This part carries the controls at the rear of a guided vehicle, in a recess 586 mm wide whose roof is 52 mm above the part's centre. From that centre, ten M3 threads hold it at x = 0, ±121 and ±242, y = ±35, around an opening of 468 × 50 mm with a round bulge of 15 mm radius about x = 140, y = 20. Along the middle sit an emergency stop with a 60 mm disc at x = -210, a key switch at -105, a charging socket at 0, a data socket at 105 and a sounder at 210. The key switch has a 19 mm barrel, the others 22 mm, each with a nut behind. The stop gets struck by hand. Indoor use, 150 a year.

Struck controls want a stiff face, and their nuts a thin one. Steel sheet of 2 mm suits both: the ten screws hold it above and below the opening, so it spans only 50 mm behind the stop.

The outline is 508 × 86 mm with 8 mm corners. It overlaps the opening by 20 mm at the ends and 18 above and below, enough for the screws, and still covers the bulge by 8. Its top edge keeps 9 mm from the recess's roof. That leaves 17 mm above the upper screws' centres for a screwdriver, and 22 above the stop's disc for fingers.

Everything is cut by laser in one go: four holes of 22.3 mm, one of 19.2 and ten of 3.4. The first two sizes are the barrels with a little play, so the controls drop in even after painting. It stays flat, as the shell behind it gives the support that folded edges would.

The model, in CadQuery:

```python
"""Rear plate."""

import cadquery as cq

PANEL_W = 508
PANEL_H = 86
PANEL_T = 2
PANEL_SCREWS = [(k * 121, v) for v in (-35, 35) for k in range(-2, 3)]
STOP_X = -210
RELEASE_X, INLET_X, SERVICE_X, SOUNDER_X = -105, 0, 105, -STOP_X  # at the vehicle's rear: brake release key, charging socket, service socket and sounder
CLEAR = {3: 3.4, 4: 4.5, 5: 5.5, 6: 6.6, 8: 9, 10: 11}


def panel_blank():
    return (
        cq.Workplane("XY")
        .rect(PANEL_W, PANEL_H)
        .extrude(PANEL_T)
        .edges("|Z")
        .fillet(8)
        .faces(">Z")
        .workplane(origin=(0, 0, 0))
        .pushPoints(PANEL_SCREWS)
        .hole(CLEAR[3])
        .faces(">Z")
        .workplane(origin=(0, 0, 0))
        .pushPoints([(STOP_X, 0)])
        .hole(22.3)  # IEC 60947-5-1 hole for 22 mm controls
    )


plate = (
    panel_blank()
    .faces(">Z")
    .workplane(origin=(0, 0, 0))
    .pushPoints([(x, 0) for x in (INLET_X, SERVICE_X, SOUNDER_X)])
    .hole(22.3)
    .faces(">Z")
    .workplane(origin=(0, 0, 0))
    .pushPoints([(RELEASE_X, 0)])
    .hole(19.2)
)

result = plate
```
